I want one threaded anchor for three places in a welded steel machine frame, 12 per machine and 240 a year.

Four take the cabinet's M16 levelling feet. They stand on a 6 mm base plate, over an 18 mm hole; the wall of the nearest post is 18.5 mm from the foot's axis. Four more do the same on the 6 mm floor plate of a pedestal, where there is more room.

The last four sit in the middle of the corner posts' open heads and take M16 eye bolts for lifting. The posts are tube with a 2.5 mm wall: two measure 35 x 35 mm inside, two 35 x 75, with inside corners of 1.5 mm radius.

The machine weighs 850 kg. Assume that only two eyes, or two feet, carry it: 4.2 kN on each thread.

The posts decide the outline. A block 34 mm square reaches almost from wall to wall in both tubes, so it can be welded to two walls at least. Its corners have a 3 mm radius and so clear the tube's 1.5 mm. On the base plate its half width of 17 mm leaves 1.5 mm to the nearest post.

A block of the full 35 mm would have no play in the posts, and some wouldn't take it: a 40 mm tube may be 0.5 mm under size with a wall 10% over, which leaves 39.5 - 2 x 2.75 = 34 mm inside. So the block is 34 mm wide, +0/-0.2, and the tube's inner seam must be filed off where the block sits. I mill the bar to that width and round its edges before I saw it; the weld bridges the 0.5 mm or so that is left on each side.

It is 20 mm high, which gives the M16 thread 1.25 diameters. Taking half of the thread's cylinder as steel, 4.2 kN over π x 14.7 x 20 / 2 = 460 mm² is 9 MPa in shear, little for S235.

The thread runs right through, because the levelling foot's stud has to pass. I saw the blocks from square mild steel bar, which welds to the frame without trouble, and drill and tap them after welding, so that heat can't spoil the thread.

The part in OpenSCAD (millimetres):

```openscad
// Tapped block. It takes a levelling foot or, in a post's head, an eye bolt.

$fn = 96;

tube = 40;
tube_wall = 2.5;
play = 1;  // the tightest tube is 34 inside
boss_w = tube - 2 * tube_wall - play;  // +0/-0.2
boss_h = 20;
boss_r = 3;
bore_d = 16;  // M16
eps = 0.01;

module rounded_square(size, r) {
    offset(r) offset(delta = -r) square(size, center = true);
}

difference() {
    linear_extrude(boss_h) rounded_square(boss_w, boss_r);
    translate([0, 0, -eps]) cylinder(d = bore_d, h = boss_h + 2 * eps);
}
```
